A 2.75 kg aircraft lands on its back under a parachute at 3.7 m/s. Its thin upper skin needs something behind it that gives way and takes up energy; this piece does that at the rear of three places.

Heights are from the thrust line, widths from the centre line. The piece stands on a flat plywood shelf at 21 mm, directly over a bulkhead that runs across the aircraft. The inside of the skin lies 37 mm up in the middle and falls in a curve to 31.8 mm at 47 mm out. Two longerons close the space at 47.25 mm each side. The stiff frames around it end at 30 mm, so it may give 7 mm before they meet the skin. Over that stroke it should push back with about 500 N.

It stays dry inside the shell and is never replaced. Build 100 a year.

About 500 N over 7 mm, in a space 94.5 mm wide: that calls for a block that yields and recovers slowly, not a spring that throws the aircraft up again. Firm closed-cell foam crushes at about 0.5 MPa.

Across the full width, 500 N needs 500 / (0.5 x 94.4) = 10.6 mm of thickness. But the curved top loads the ends later than the middle. They lie 5.2 mm lower, so the whole face is loaded only in the last 1.8 mm. Averaged over the width, the foam gives 4.9 mm, not 7. A pad 12 mm thick, with 94.4 x 12 x 0.5 = 566 N on its whole face, would take 566 x 4.9 = 2.8 J: a mean of about 400 N, a fifth short of the 500 N asked.

So I take 15 mm. That gives 94.4 x 15 x 0.5 = 708 N at the end of the stroke, and takes 708 x 4.9 = 3.5 J: a mean of 708 x 4.9 / 7 = 496 N. The extra 3 mm go toward the nose, because the shelf ends at the pad's rear face.

There the pad reaches 8.25 mm ahead of the bulkhead, and only the shelf, 1.5 mm thick, carries it. The foam's 0.5 MPa bends the shelf to 0.5 x 8.25² / 2 / (1.5² / 6) = 45 MPa. Birch plywood bears that along its face grain but not across it, so I ask the shelf's designer to run the grain fore and aft.

The piece is a flat profile, so the laser cuts it from sheet. Its lower edge is straight and lies on the shelf. The upper edge follows the skin across the aircraft: about 15.7 mm high in the middle and 10 mm at the ends. It is cut square, while the skin falls 1.4 mm toward the tail over the 15 mm. So the foam is pressed 0.2 mm at its rear edge, and the glue must fill up to 1.2 mm at the front. A 7 mm stroke squeezes the middle by 45 %, which leaves foam between skin and shelf. The energy it really takes must be found by drop test.

The part in CadQuery (millimetres):

```python
"""Aft pad, drawn flat: x across from the centre line, y up from the thrust line, z through its thickness."""

import math
import cadquery as cq

SEAM = 185
TIP = 765
LEADING = [(0, -20), (14, -15), (35, 0), (61, 25), (85, 53), (108, 79), (132, 102), (156, 122), (SEAM, 144), (TIP, 543)]
TRAILING = [(0, 566), (30, 562), (63, 552), (96, 539), (128, 527), (160, 519), (190, 516), (226, 518), (260, 525), (300, 536), (TIP, 677)]
HALF_DEPTH = [(0, 51), (22, 48.5), (48, 42.5), (80, 34.5), (115, 27), (150, 22), (SEAM, 19.5), (TIP, 6.5)]
CAMBER = [(0, -4), (70, -1.5), (130, 3), (SEAM, 4.5), (TIP, 1.5)]
NOSE_DROP = [(0, 0), (110, 0), (SEAM, -1), (TIP, -18.5)]  # anhedral and 3 degrees of washout
TAIL_DROP = [(0, 0), (110, 0), (SEAM, -0.7), (TIP, -11.5)]
REFLEX = [(0, 4.1), (60, 3.7), (110, 3.4), (SEAM, 3.6), (TIP, 2.3)]  # how far the mean line sags at two thirds of the chord
CAMBER_END = 0.82  # the share of the chord where the camber dies out
GLUE = 0.15
PLY = 1.5
AFT_WALL = 313.5
LONGERON = 48
WALL_PAD_T = 12  # centred on the bulkhead; the shelf ends at its rear face
PAD_AHEAD = 3  # more foam toward the nose, because the low ends load late
GIMBAL_Z = -80
BASE_TOP = 90
DECK_GAP = 8


def faired(rows):
    """A smooth curve through the rows: level on the centre line, straight between the last two."""
    xs, ys = zip(*rows[:-1])
    run = (rows[-1][1] - ys[-1]) / (rows[-1][0] - xs[-1])
    slopes = [0.0] * (len(xs) - 1) + [run]
    for _ in range(50):
        for i in range(1, len(xs) - 1):
            a, b = xs[i] - xs[i - 1], xs[i + 1] - xs[i]
            slopes[i] = (3 * (b * (ys[i] - ys[i - 1]) / a + a * (ys[i + 1] - ys[i]) / b) - b * slopes[i - 1] - a * slopes[i + 1]) / (2 * (a + b))

    def value(x):
        x = abs(x)
        if x >= xs[-1]:
            return ys[-1] + run * (x - xs[-1])
        i = max(k for k, start in enumerate(xs) if start <= x)
        h = xs[i + 1] - xs[i]
        t = (x - xs[i]) / h
        return (1 - t) ** 2 * ((1 + 2 * t) * ys[i] + t * h * slopes[i]) + t * t * ((3 - 2 * t) * ys[i + 1] + (t - 1) * h * slopes[i + 1])
    return value


leading, trailing, half_depth, camber, reflex, nose_drop, tail_drop = map(faired, (LEADING, TRAILING, HALF_DEPTH, CAMBER, REFLEX, NOSE_DROP, TAIL_DROP))


def fullness(s):
    return 2.6 * math.sqrt(s) * (1 - s)


def height(x, y):
    """The upper mould line over the point (x, y)."""
    s = min(max((y - leading(x)) / (trailing(x) - leading(x)), 0), 1)
    mean = nose_drop(x) + (tail_drop(x) - nose_drop(x)) * s + s * (1 - s) * (camber(x) * 9.2 * (CAMBER_END - s) - reflex(x) * 6.75 * s)
    return mean + GLUE / 2 + half_depth(x) * fullness(s)


def limit(y, u, thickness):
    """The highest that a square-cut plate can reach there, with room for the glue."""
    return min(height(u, y - w * thickness / 2) for w in (1, -1)) - GLUE


DECK_Z = GIMBAL_Z + BASE_TOP + DECK_GAP
DECK_TOP, DECK_HALF = DECK_Z + 2 * PLY, LONGERON - PLY / 2 - 0.05
y = AFT_WALL - PAD_AHEAD / 2
floor = DECK_TOP
thickness = WALL_PAD_T + PAD_AHEAD

steps = [-DECK_HALF * math.cos(math.pi * k / 24) for k in range(25)]
top = [(u, limit(y, u, thickness / 2)) for u in steps]

# z = 0 stays at the bulkhead's middle, and z points to the nose
result = (
    cq.Workplane("XY", origin=(0, 0, PAD_AHEAD / 2))
    .moveTo(-DECK_HALF, floor)
    .lineTo(*top[0])
    .spline(top[1:], parameters=list(range(len(top))), includeCurrent=True)
    .lineTo(DECK_HALF, floor)
    .close()
    .extrude(thickness / 2, both=True)
)
```
